- Floor, left side and front of a slide-in server supply; carries everything. 50,000 a year.
- Datum: front lower left corner; x right, y back, z up; mm.
- Slot 68.6 × 41. Key 6 wide, 3 high, at x 20 from y 175.8.
- Fan 40 square, y 1.8 to 29.8, centre x 21.7, z 20.4; 3.5 holes on a 32 square. Keep fingers out.
- Eight clinched posts, 4.2: (48.2, 21.5), (7, 39.5), (7 and 56.5, 106.1), (7 and 61, 114.4 and 178).
- Lid: M2.5 at (63.2, 102.5 and 168.5) and, from above, (56.4, 5.5); 10 wide tongues at y 131, 153, z 38.
- Grille screws: y 180.6, z 14.6 and 30.7.
- Handle pivot y -5, z 19.4, 75 N forward. Second ear passes at x 41.8 to 43.4, z 14.8 to 24; its screw (47.7, 8).
- Lamp 4.8 at x 46.6, z 33.4; earth nut 6.4 at x 50.5, z 22.5.
- Terminals right of x 56.8; their brace, x 54.2 to 57.2, y 9.25 to 17.5, leans forward and left.
- Latch, z 31.1 to 37.1, stops at x 62.6. Tie 4.8 × 1.3.

The part has three faces and many holes, and at this volume one progressive die makes them all. I use 0.8 galvanised steel strip, which needs no later finish. The panel is bent up from the floor, and three tongues on its edge bear in slots in the left wall, so the corner needs no weld.

The fan is almost as high as the slot, so the floor is notched round it. Its guard is cut from the panel: a 22 hub on four curved spokes, with radial gaps of 7 to 9 that stop a finger. The left wall runs on forward as the handle's ear, 9.2 high, with a pressed seat for the pivot screw.

Screw holes are countersunk because the slot leaves only 0.3 a side. A flange at the top front carries a tapped collar for the lid, and its stepped edge catches the terminal brace both ways. The rear notch, 7 wide and 10 deep, clears the key. Two slots lanced low on the panel let the tie pass round the strip between them.

CAD program (CadQuery, mm):

```python
"""Base. Floor, left wall and front panel in one stamping."""

from math import cos, radians, tan
import cadquery as cq

W, L, H = 68, 185, 38.8
T = 0.8  # sheet, and its inside bend radius
B = 2 * T  # outside bend radius
GAP = 0.25
NOTCH_X, NOTCH_Y = 42.2, 31.5  # the fan stands through floor and cover
PANEL_X = 56.8  # the terminal opening begins here
FLANGE_X, FLANGE_SCREW = (52.5, 60.4), (56.4, 5.5)  # under the cover's front edge
PANEL_TONGUE_Z, PANEL_TONGUE_H = [H / 2 + 14 * k for k in (-1, 0, 1)], 4  # they bear in the left wall
LUG_Y, LUG_L, LUG_TOP, TONGUE_L = (131, 153), 14, 39.8, 10  # the cover's tongues hook into the left wall
TAB_Y = (102.5, 168.5)
TAB_SCREW_X = 63.2
GRILLE_SCREW_Y, GRILLE_SCREW_Z = 180.6, (14.6, 30.7)
CASE_THREAD, CASE_HOLE, COLLAR_H, SINK_DEPTH = 2.5, 2.7, 0.8, 0.6
TIE_X, TIE_Z, TIE_L, TIE_W, TIE_H = 49.4, (3.4, 6.6), 8.6, 1.8, 2.3
KEY_X, KEY_L = (16.5, 23.5), 10  # the floor's notch takes the bay's key, 3 high, on which a unit that is upside down butts
FAN_X = 21.7
FAN_Z = 20.4
FAN_S = 40
FAN_PITCH = 32
FAN_HOLE = 3.5
GUARD_D, GUARD_FLATS, GUARD_HUB, SPOKE_W = 39.6, 36.4, 22, 1.4
MOUNTS = [(FAN_X + i * FAN_PITCH / 2, FAN_Z + j * FAN_PITCH / 2) for i in (-1, 1) for j in (-1, 1)]
HANDLE_W = 2 * FAN_X
PIVOT = 5
PIVOT_Z = H / 2
EAR_L = 9
EAR_H = 9.2
DIMPLE_D = 5.4
PIVOT_HOLE = 3.7
EAR_Z = (PIVOT_Z - EAR_H / 2, PIVOT_Z + EAR_H / 2)
PLATE_SCREW_AT = (47.7, 8)
LEAF_T = 1
LEAF_X = W - T
LEAF_ROOT = 36
LATCH_SWING = 5.7
STOP_X = LEAF_X - LEAF_T - LEAF_ROOT * tan(radians(LATCH_SWING))
LED_AT = (46.6, 33.4)
HOLDER_D = 4.8
EARTH_AT = (50.5, 22.5)
EARTH_HOLE = 6.4
BAR_X = 57.2
STAY_T = 3
BLOCK_POST = (48.2, 21.5)
INPUT_POSTS = [(7, 39.5), (7, 106.1), (56.5, 106.1)]
OUTPUT_POSTS = [(x, y) for x in (7, 61) for y in (114.4, 178)]
POSTS = [BLOCK_POST, *INPUT_POSTS, *OUTPUT_POSTS]
POST_D = 4.2
X, Y, Z = cq.Vector(1, 0, 0), cq.Vector(0, 1, 0), cq.Vector(0, 0, 1)


def front(y):
    """Workplane in x and z that looks forward."""
    return cq.Workplane("XZ", origin=(0, y, 0))


def outline(*corners):
    """A polygon; a corner given as (x, y, r) is rounded."""
    points = [c[:2] for c in corners]
    shape = cq.Sketch().polygon([*points, points[0]])
    for x, y, r in (c for c in corners if len(c) == 3):
        shape = shape.reset().vertices(cq.selectors.NearestToPointSelector((x, y, 0))).fillet(r)
    return shape.reset()


def patch(x0, x1, y0, y1, r=0):
    return outline(*[(x, y, r) if r else (x, y) for x, y in ((x0, y0), (x1, y0), (x1, y1), (x0, y1))])


def elbow(centre, a, b, run):
    """A quarter bend about centre from direction a to direction b, swept along run."""
    plane = cq.Plane(centre, a, a.cross(b))
    c = cos(radians(45))
    return (
        cq.Workplane(plane)
        .moveTo(T, 0)
        .lineTo(B, 0)
        .threePointArc((B * c, B * c), (0, B))
        .lineTo(0, T)
        .threePointArc((T * c, T * c), (T, 0))
        .close()
        .extrude(run.dot(plane.zDir))
    )


def guard_windows():
    spoke = cq.Workplane("XY").moveTo(9, 4.2).threePointArc((11.6, 10), (12.2, 17)).offset2D(SPOKE_W / 2).val()
    return (
        cq.Sketch()
        .circle(GUARD_D / 2)
        .rect(GUARD_FLATS, GUARD_FLATS, mode="i")
        .circle(GUARD_HUB / 2, mode="s")
        .push([cq.Location(cq.Vector(0, 0, 0), Z, angle) for angle in (0, 90, 180, 270)])
        .face(spoke, mode="s")
        .reset()
        .clean()
        .vertices()
        .fillet(0.8)
        .reset()
    )


(ear0, ear1), stay = EAR_Z, BAR_X - STAY_T - GAP
fan_edge, fan0, fan1 = NOTCH_X - T, FAN_Z - FAN_S / 2, FAN_Z + FAN_S / 2
(f0, f1), (k0, k1) = FLANGE_X, KEY_X

floor = (
    cq.Workplane("XY")
    .placeSketch(outline(
        (B, NOTCH_Y), (NOTCH_X, NOTCH_Y, 1), (NOTCH_X, B), (PANEL_X, B), (PANEL_X, B + T), (PANEL_X + T, B + T), (PANEL_X + T, 0, 0.5),
        (W, 0, 0.5), (W, 27.5, 0.4), (W - T - GAP, 27.5, 0.4), (W - T - GAP, L, 0.5),
        (k1, L, 2), (k1, L - KEY_L, 1), (k0, L - KEY_L, 1), (k0, L, 0.4), (B, L)))
    .extrude(T)
    .pushPoints(POSTS)
    .circle(POST_D / 2)
    .cutBlind(T)
)

# left wall, which runs on as the handle's left ear
wall = (
    cq.Workplane("YZ")
    .placeSketch(outline(
        (0, B, 0.5), (L, B), (L, H - T, 0.5), (0, H - T, 0.5), (0, ear1, 0.5), (-EAR_L, ear1, 2), (-EAR_L, ear0, 2), (0, ear0, 0.5)))
    .extrude(T)
)
for y in LUG_Y:
    lug = cq.Workplane("YZ").placeSketch(patch(y - LUG_L / 2, y + LUG_L / 2, H - 3, LUG_TOP, 1)).extrude(T)
    slot = cq.Workplane("YZ").placeSketch(patch(y - TONGUE_L / 2 - GAP, y + TONGUE_L / 2 + GAP, H - T, H + GAP)).extrude(T)
    wall = wall.union(lug).cut(slot)
wall = wall.pushPoints([(T / 2, z) for z in PANEL_TONGUE_Z]).rect(T + 2 * GAP, PANEL_TONGUE_H + 2 * GAP).cutBlind(T)

# front panel
panel = (
    front(T)
    .placeSketch(outline(
        (T + GAP, fan0, 1), (fan_edge, fan0, 0.5), (fan_edge, B + T), (NOTCH_X, B + T), (NOTCH_X, B), (PANEL_X, B),
        (PANEL_X, 13.9, 0.4), (PANEL_X + 0.9, 13.9, 0.4), (PANEL_X + 0.9, 18.7, 0.4), (PANEL_X, 18.7, 0.4),
        (PANEL_X, 30.2, 0.5), (59.4, 32.8, 0.5), (STOP_X, 32.8, 0.5), (STOP_X, H - T - B, 0.5), (f0, H - T - B), (f0, H - T - B - 0.4),
        (f0 - 1.2, H - T - B - 0.4, 0.5), (f0 - 1.2, H, 0.5), (fan_edge, H, 0.4), (fan_edge, fan1, 1), (T + GAP, fan1, 1)))
    .extrude(T)
    .pushPoints([(T, z) for z in PANEL_TONGUE_Z])
    .rect(B, PANEL_TONGUE_H)
    .extrude(T)
)
panel = panel.cut(cq.Workplane("XZ", origin=(FAN_X, T, FAN_Z)).placeSketch(guard_windows()).extrude(T))
panel = panel.cut(  # the right ear and its dimple pass here
    front(T).placeSketch(patch(HANDLE_W - B - GAP, HANDLE_W + GAP, ear0 - GAP, ear1 + GAP)).extrude(T)
)
for places, d in ((MOUNTS, FAN_HOLE), ([LED_AT], HOLDER_D), ([EARTH_AT], EARTH_HOLE)):
    panel = panel.pushPoints(places).circle(d / 2).cutBlind(T)
panel = panel.pushPoints([(TIE_X, z) for z in TIE_Z]).rect(TIE_L, TIE_W).cutBlind(T)

# lanced inward; the tie goes round the strip between them
ramp = [(-TIE_L / 2, 0), (TIE_H - TIE_L / 2, TIE_H), (TIE_L / 2 - TIE_H * tan(radians(22.5)), TIE_H)]
for z in TIE_Z:
    panel = panel.union(
        cq.Workplane("XY", origin=(TIE_X, 0, z))
        .polyline([*ramp, *[(x, y + T) for x, y in ramp[::-1]]])
        .close()
        .extrude(TIE_W / 2, both=True)
    )

# top flange
flange = (
    cq.Workplane("XY", origin=(0, 0, H - 2 * T))
    .placeSketch(outline(
        (f0, B), (f1, B), (f1, 9, 1), (stay, 9, 0.4), (stay, 15.5, 1), (f0 - 3, 15.5, 1), (f0 - 3, 6.5, 1), (f0, 3.5, 1)))
    .extrude(T)
)

base = (
    floor
    .union(elbow(cq.Vector(B, NOTCH_Y, B), -X, -Z, Y * (L - NOTCH_Y)))
    .union(wall)
    .union(elbow(cq.Vector(NOTCH_X, B, B), -Y, -Z, X * (PANEL_X - NOTCH_X)))
    .union(panel)
    .union(elbow(cq.Vector(f0, B, H - T - B), -Y, Z, X * (f1 - f0)))
    .union(flange)
)

# countersunk case screws, in the floor and in the left wall
base = (
    base.copyWorkplane(cq.Workplane("YX"))
    .pushPoints([*[(y, TAB_SCREW_X) for y in TAB_Y], PLATE_SCREW_AT[::-1]])
    .cskHole(CASE_HOLE, CASE_HOLE + 2 * SINK_DEPTH, 90, 2 * T)
)
base = (
    base.copyWorkplane(cq.Workplane("ZY"))
    .pushPoints([(z, GRILLE_SCREW_Y) for z in GRILLE_SCREW_Z])
    .cskHole(CASE_HOLE, CASE_HOLE + 2 * SINK_DEPTH, 90, 2 * T)
)

# the seat of a pivot screw, pressed into the ear
pivot = cq.Vector(0, -PIVOT, PIVOT_Z)
dimple = cq.Solid.makeCone(DIMPLE_D / 2 + T, DIMPLE_D / 2, T, pivot, X)
base = (
    base.union(cq.Workplane(obj=dimple.translate(X * T)))
    .cut(cq.Workplane(obj=dimple))
    .copyWorkplane(cq.Workplane("ZY", origin=pivot))
    .hole(PIVOT_HOLE, 2 * T)
)

# collar drawn out of the top flange, and tapped
collar = cq.Workplane("XY", origin=(*FLANGE_SCREW, H - 2 * T)).circle((CASE_THREAD + T) / 2).extrude(-COLLAR_H)
result = (
    base.union(collar)
    .copyWorkplane(cq.Workplane("XY", origin=(*FLANGE_SCREW, H - T)))
    .hole(CASE_THREAD, 2 * T)
)
```
